Two M5 posts hold one side of a robot's tray on a square steel tube, and the tube's wall is too thin for their threads. Design the part inside the tube that takes them.
- Tube: 20 × 20 mm outside, 2 mm wall, open at its front end.
- Post holes in the top wall, 11 mm and 55 mm behind that end.
- Each post has an 8 mm long M5 stud and seats on the tube's outside.
- When someone leans on the tray's edge with 200 N, the rear post pulls with about 630 N.
- Cables of 3.5 mm run through the tube below this part and leave by the open end.
- It can't be reached once the arm is closed, so it must neither turn nor drop.
- 400 a year.

An M5 thread in the 2 mm wall would have two and a half turns. A 5 mm bar under the wall gives six, and the stud's remaining 6 mm fills them. That is ample for 630 N.

One bar for both posts can't turn, and it keeps the threads 44 mm apart without a jig. It is 66 mm long, so its front end lies flush with the tube's mouth, where a torch can reach to weld it, and 8.5 mm of bar remains beyond each thread. The width of 15 mm slides into the 16 mm bore with half a millimetre on each side. Below the studs' tips, 10 mm of height stays open for the cables.

S235 welds to the tube without trouble. The blank is laser-cut with small 1 mm corners, then tapped.

CAD program (CadQuery, mm):

```python
"""Nut bar. Welded into the arm tube's mouth, it takes the tray posts' threads.

The origin lies in the middle of its underside, and x points to the tube's open end.
POST_X and TUBE_END count forward from the middle of the robot's column.
"""

import cadquery as cq

POST_X = (252, 296)
TUBE_END = 307
NUT_BAR = (66, 15, 1)
NUT_BAR_T = 5


def plate(size, thickness, *holes):
    """holes: places and diameter."""
    length, width, radius = size
    part = (
        cq.Workplane("XY")
        .box(length, width, thickness, centered=(True, True, False))
        .edges("|Z")
        .fillet(radius)
    )
    for places, d in holes:
        part = part.faces(">Z").workplane(origin=(0, 0, 0)).pushPoints(places).hole(d)
    return part


NUT_BAR_X = TUBE_END - NUT_BAR[0] / 2

result = plate(NUT_BAR, NUT_BAR_T, ([(x - NUT_BAR_X, 0) for x in POST_X], 5))
```
